At the lower end of a hexagonal rotor, something must close the sleeve, guide it on its shaft and support six removable holders. Datum: the plane on which the holders stand.

- Sleeve: from the datum up, 40.8 mm across flats inside, 44 mm outside, to be welded on. A recess along the inner edge of its lower end, 1 mm wide and 0.15 mm deep, takes the melt.
- Bush: 14 mm outside, 7 mm long including a 20 × 1 mm flange just below the datum.
- A fixed column top, 42 mm across, lies 4 mm below, with a 20 mm washer on it up to 2 mm below.
- Holders, every 60°: a dovetail groove in the back, 22.1 mm from the axis and 16.9 mm wide at the neck, 45° flanks, open downward. A ridge 25.1 mm from the axis and 16.8 mm up is there to be caught. They slide up to come off, with a pull of 10 to 25 N.
- Load: six pipettes, 12 N, plus 10 N pressed on one holder.
- Cleaning fluid must run out.
- 30,000 a year.

This one ASA moulding does three jobs: bearing seat, floor and catch. A hexagonal spigot 6.5 mm high enters the sleeve with 0.1 mm at each flat, and a melting bead around it makes the weld. The bush is pressed into a 13.9 mm seat in a hub on six spokes. Between the spokes the ring is open, so fluid drains.

The holders stand on a rim 58 mm across. It reaches down 4 mm, level with the column's top, and covers the gap from the side.

For each holder a spring tongue rises 21.5 mm. It thins from 2.6 mm at the root to 1.1 mm at the tip, which spreads the bending along it. Its nose lies 1.4 mm over the ridge. A pull of about 15 N should release it, still to be tested. A dovetail guide 3.5 mm high stands at both sides of the tongue.

The nose is an undercut, so a window through the ring lets a blade of the mould reach it from below.

The part in CadQuery (millimetres):

```python
"""Rotor ring. Carries the lower bush: the holders stand on its top, z = 0, and its rim shows under them."""

from math import radians, tan
import cadquery as cq

STATIONS = 6
PITCH = 360 / STATIONS
CORNER = PITCH / 2  # half the angle of one side of the hexagon, whose corners lie between the stations
WALL = 2
DRAFT, PLAY = 0.6, 0.1
AXLE_D = 12
BUSH_T = 1
BUSH_GRIP = 0.1
DRUM_R = 29
RING_H = 4  # the rim under the holders
PIP = 0.3
FLAT = 22
BORE_FLAT = 20.4
RING_T = 2.5
GUIDE_T = 2.3
GUIDE_NECK = 8.2
GUIDE_HEAD = 10
LOW_GUIDE_H = 3.5
LEAD = 0.5
LEAD_H = 0.8
HUB_WALL = 3
RING_SPIGOT, RING_SEAT, DRAIN_R = 6.5, 3, 17.5  # height of the ring's spigot and of its bush's straight seat; it drains between its spokes
LATCH_X, LATCH_T, LATCH_TIP, LATCH_W, LATCH_H = 22.3, 2.6, 1.1, 9, 21.5  # a tapered spring tongue on the ring for each holder
CATCH_X, CATCH_Z, CATCH = 25.1, 16.5, 1.4  # the holder's ridge, and how deep the tongue's nose lies over it
NOSE_Z = PIP + CATCH_Z + CATCH + 0.3
BEAD_W = 0.6
BEAD_H = 0.45
TRAP_W = 1


def lean(height):
    """How far a drafted wall leans over that height."""
    return height * tan(radians(DRAFT))


def weld_bead(x, z, way=1):
    """The section of the energy director on a land whose inner edge is at x, z; it points up or down."""
    return [(x + TRAP_W / 2 + way * dx, z + way * dz) for dx, dz in ((-BEAD_W / 2, 0), (BEAD_W / 2, 0), (0, BEAD_H))]


def dovetail(root, height):
    """A guide from x = root outward; its flanks lean 45 degrees, and its top is chamfered all round."""
    guide = cq.Workplane("XY")
    for rise, inset in (0, 0), (height - LEAD_H, lean(height - LEAD_H)), (LEAD_H, LEAD):
        back, face, neck, head = root + inset, FLAT + GUIDE_T - inset, GUIDE_NECK - 1.5 * inset, GUIDE_HEAD - 2.5 * inset
        half = [(back, neck + back - FLAT), (FLAT + head - neck, head), (face, head)]
        guide = guide.workplane(offset=rise).polyline([(x, -y) for x, y in half] + half[::-1]).close()
    return guide.loft(ruled=True)


def latch_windows():
    """An opening through the ring under each latch's nose."""
    return (
        cq.Workplane("XY", origin=(0, 0, -RING_H))
        .polarArray(LATCH_X + LATCH_T + 0.9, 0, 360, STATIONS)
        .rect(2, LATCH_W + 0.5)
        .extrude(RING_H + NOSE_Z, taper=DRAFT)
    )


face, nose, seat_r = LATCH_X + LATCH_T, CATCH_X + CATCH, (AXLE_D - BUSH_GRIP) / 2 + BUSH_T

bead = (
    cq.Workplane("XZ")
    .polyline(weld_bead(BORE_FLAT, 0))
    .close()
    .extrude(BORE_FLAT * tan(radians(CORNER)), both=True)
)

guide_gap = (
    cq.Workplane("XY", origin=(LATCH_X, 0, 0))
    .rect(LATCH_W, LATCH_W + 2)
    .workplane(offset=LOW_GUIDE_H)
    .rect(LATCH_W + 2 * lean(LOW_GUIDE_H), LATCH_W + 2 + 2 * lean(LOW_GUIDE_H))
    .loft(ruled=True)
)
guide = dovetail(FLAT + PLAY, LOW_GUIDE_H).cut(guide_gap)

latch = (
    cq.Workplane("XZ")
    .polyline([(LATCH_X, 0), (face, 0), (CATCH_X, NOSE_Z - CATCH), (nose, NOSE_Z), (nose, NOSE_Z + 0.5),
               (face, LATCH_H), (face - LATCH_TIP, LATCH_H)])
    .close()
    .extrude(LATCH_W, both=True)
    .intersect(
        cq.Workplane("XY", origin=(face, 0, 0)).rect(LATCH_W, LATCH_W).extrude(LATCH_H, taper=DRAFT)
    )
)

rim = (
    cq.Workplane("XZ")
    .polyline([(DRAIN_R, 0), (DRAIN_R + 0.1, -RING_T), (DRUM_R - WALL - 0.1, -RING_T), (DRUM_R - WALL, -RING_H),
               (DRUM_R, -RING_H), (DRUM_R - 0.1, 0)])
    .close()
    .revolve(360, (0, 0, 0), (0, 1, 0))
    .faces(">Z")
    .edges(cq.selectors.RadiusNthSelector(-1))
    .fillet(0.3)
)

# spigot, hub and spokes
spigot_bore = (
    cq.Workplane("XY")
    .polygon(STATIONS, 2 * (BORE_FLAT - WALL), circumscribed=True)
    .workplane(offset=RING_SPIGOT)
    .polygon(STATIONS, 2 * (BORE_FLAT - WALL + lean(RING_SPIGOT)), circumscribed=True)
    .loft(ruled=True)
)
spigot = (
    cq.Workplane("XY")
    .polygon(STATIONS, 2 * (BORE_FLAT - PLAY), circumscribed=True)
    .extrude(RING_SPIGOT, taper=DRAFT)
    .faces(">Z")
    .edges()
    .chamfer(LEAD)
    .cut(spigot_bore)
)
hub = cq.Workplane("XY").circle(seat_r + HUB_WALL).extrude(RING_SPIGOT, taper=DRAFT)
spoke_end = BORE_FLAT - WALL / 2
spokes = (
    cq.Workplane("XY")
    .polarArray((seat_r + spoke_end) / 2, 0, 360, STATIONS)
    .rect(spoke_end - seat_r, WALL)
    .extrude(RING_SPIGOT, taper=DRAFT)
)

ring = (
    rim.union(spigot)
    .union(hub.union(spokes))
    .cut(cq.Workplane("XY", origin=(0, 0, -RING_H)).circle(seat_r).extrude(RING_H + 2 * RING_SPIGOT))
    .cut(cq.Workplane(obj=cq.Solid.makeCone(seat_r, seat_r + 2 * PLAY, RING_SPIGOT, pnt=cq.Vector(0, 0, RING_SEAT))))
    .cut(latch_windows())
)
for station in range(STATIONS):
    for feature in latch, guide, bead:
        ring = ring.union(feature.rotate((0, 0, 0), (0, 0, 1), station * PITCH))

result = ring
```
